Background: a bank kiosk issues new cards. The dispenser pushes each card out through the front, and the visitor takes it between thumb and finger. The part wanted frames that exit.

All positions are from the centre of the panel opening (x right, z up), depths from the panel's face.

- Panel: 4 mm thick, opening 115.6 x 71.6 mm, corner radius 6.3.
- Dispenser nose: 66 x 12 mm at z 9.5, front at depth 5; exit 54.4 x 0.9 mm.
- Card: 54 x 0.76 mm. It waits at depth 3 and comes out 45 mm.
- Steel plate at depth 22: 3.9 mm holes at (-48, 29.5) and (48, -11.5).
- Light bar: 100 x 6 mm, round ends, at z -21.5, visible in front.
- Hand load 70 N, indoors.
- Yearly need: 500.

A card comes out here, so the exit needs no funnel. It needs clearance and room for a thumb. I mould the bezel in ABS and paint it.

A frame of 106 x 24 mm stands 5 mm proud round the exit and marks it. It is hollowed from behind to a 3 mm front wall, because a solid block would sink as it cools. The slot is 57 x 2.6 mm, 1.5 mm clear of the card at each side, so a card that leaves the dispenser slightly askew does not catch. Above the card's line an arc about 31 mm wide and 6 mm high is cut through the frame for the thumb. The card ends 37 mm beyond the frame, enough to grip.

The base plate is 114.6 x 70.6 x 4 mm, 0.5 mm clear of the panel all round. Two bosses reach back to the steel plate and are screwed from behind. Alone they would not carry the hand load: 70 N on the lower left corner would act about 60 mm from the line through both and bend each boss with 2.1 N m, or 52 MPa, and ABS yields at about 40 MPa. So four more 7.5 mm bosses rest on the steel plate at (48, 29.5), (-48, -30), (0, -30) and (48, -30). They take no screws, but are cored like the first two, so that the face does not sink. The lower three hold up the strip below the light bar. Without the one at the right, 70 N on the lower right corner, about 12 mm below the middle of the bar's slot, bends the 7 x 4 mm of plate beside the slot with 0.84 N m, or 45 MPa. Midway between two of them, 48 mm apart, 70 N bends the 10.6 x 4 mm strip with at most 0.84 N m, or 30 MPa, which it bears. The light bar sits in its own slot under the frame. The slot is 100.6 x 6.4 mm, 0.3 mm clear at each end and 0.2 mm above and below, and the bar is glued in. With only 0.05 mm all round, paint would take up most of the room, and the moulding's shrinkage scatters by about 0.15 mm over this length, so the bar might not go in.

The part in CadQuery (millimetres):

```python
"""Dispenser bezel. The slot takes an ID-1 card, 54 x 0.76.

The centre of the panel opening lies at x 53, z 868.5, and the panel's face at y -198; depth runs to +y.
The panel is called fascia here, and the steel plate module plate.
"""

import math
import cadquery as cq

WALL = 4  # large mouldings
PILOT, BOSS, DRAFT = 2.8, 7.5, 0.6  # for a 3.5 screw that forms its own thread
FACE_Y = -198
DISPENSER = (53, 868.5, 115, 71)
CARD_Z = 878
LIGHT = (DISPENSER[0], 847, 100, FACE_Y - 1)
LIGHT_H = 6
MODULE_Y = -176


def tan(degrees):
    return math.tan(math.radians(degrees))


def facing(y, x=0, z=0):
    """A workplane at y, seen from the front: x to the right, z up."""
    return cq.Workplane("XZ", origin=(x, y, z))


def rounded(w, h, r):
    return cq.Sketch().rect(w, h).vertices().fillet(r)


def slab(x, z, w, h, r, y0, y1, draft):
    """A rounded rectangle at y0, drawn along y to y1; it widens by the draft."""
    grow = (y1 - y0) * tan(draft)
    start = rounded(w, h, r)
    end = rounded(w + 2 * grow, h + 2 * grow, r + grow)
    return facing(y0, x, z).placeSketch(start, end.moved(cq.Location(cq.Vector(0, 0, y0 - y1)))).loft(ruled=True)


BEZEL_SCREWS = [(DISPENSER[0] - 48, 898), (DISPENSER[0] + 48, 857)]
DISPENSER_RESTS = [(DISPENSER[0] + 48, 898), (DISPENSER[0] - 48, 838.5), (DISPENSER[0], 838.5), (DISPENSER[0] + 48, 838.5)]  # bosses without screws


def bezel_frame(field, r):
    """A plate that fills its opening in the fascia, with bosses to the module plate."""
    x, z, w, h = field
    inside = FACE_Y + WALL
    points = BEZEL_SCREWS + DISPENSER_RESTS  # the rests bear a hand's load on the module plate
    bosses = facing(MODULE_Y).pushPoints(points).circle(BOSS / 2).extrude(MODULE_Y - inside + 1, taper=-0.7)
    # Cored holes for screws that form their own thread; the rests are cored against sink marks
    pilots = facing(MODULE_Y).pushPoints(points).circle(PILOT / 2).extrude(19, taper=DRAFT)
    return slab(x, z, w - 0.4, h - 0.4, r, FACE_Y, inside, 1).union(bosses).cut(pilots)


def dispenser_lip(w=0):
    return slab(DISPENSER[0], CARD_Z - 1, 106 - 2 * w, 24 - 2 * w, 5 - w, FACE_Y - 5 + w, FACE_Y + (5 if w else 1), 4)


x = DISPENSER[0]
card_slot = facing(FACE_Y - 7, x, CARD_Z).placeSketch(rounded(57, 2.6, 0.8)).extrude(-13)

# Room for paint, and for scatter in the moulding's shrinkage
light_x, light_z, light_length, light_y = LIGHT
light_slot = facing(light_y - 3, light_x, light_z).slot2D(light_length + 0.6, LIGHT_H + 0.4).extrude(-12)

# room for a thumb: the part above the card of a 45 circle, centred 17 below it
half = math.sqrt(22.5**2 - 17**2)
thumb = (
    facing(FACE_Y - 7, x, CARD_Z)
    .moveTo(-half, 0)
    .threePointArc((0, 22.5 - 17), (half, 0))
    .close()
    .extrude(-10)
)

result = (
    bezel_frame(DISPENSER, 6)
    .union(dispenser_lip())
    .cut(dispenser_lip(3))
    .cut(card_slot)
    .cut(light_slot)
    .cut(thumb)
)
```
